- Carries the printed identity of a server drive on top of its case.
- It sits in a recess of the aluminium cover: 45.6 x 24.6 mm at the top, 0.2 mm deep, corners of 1.5 mm radius. The recess sides slope inward by 30 degrees from upright.
- Nothing may stand above the case, which slides into a narrow bay.
- The case may reach 70 °C, with air blowing along it for years.
- The print must stay legible and the edges must stay down.
- One for each drive, 200,000 a year.

Warm metal and a steady air stream call for a film that keeps its size, so the label is self-adhesive polyester rather than paper.

It is 0.1 mm thick and lies 0.1 mm below the case's top in the 0.2 mm recess. Its edges are out of the way when the drive slides in.

The sloping sides take about 0.1 mm from the recess floor all round. A label of 44 x 23 mm then has about 0.7 mm to spare on each side, so it can be placed a little off centre without climbing the slope. Corners of 1 mm radius are less likely to lift than sharp ones and suit the steel-rule die that cuts it.

The model, in FreeCAD:

```python
"""Label."""

import FreeCAD as App
import Part
from FreeCAD import Vector

LABEL_W = 44
LABEL_L = 23
LABEL_T = 0.1
LABEL_CORNER = 1

label = Part.makeBox(
    LABEL_W, LABEL_L, LABEL_T, Vector(-LABEL_W / 2, -LABEL_L / 2, 0)
)
corners = [
    e
    for e in label.Edges
    if abs(e.Vertexes[0].Z - e.Vertexes[1].Z) > LABEL_T / 2
]
result = label.makeFillet(LABEL_CORNER, corners)

Part.show(result)
```
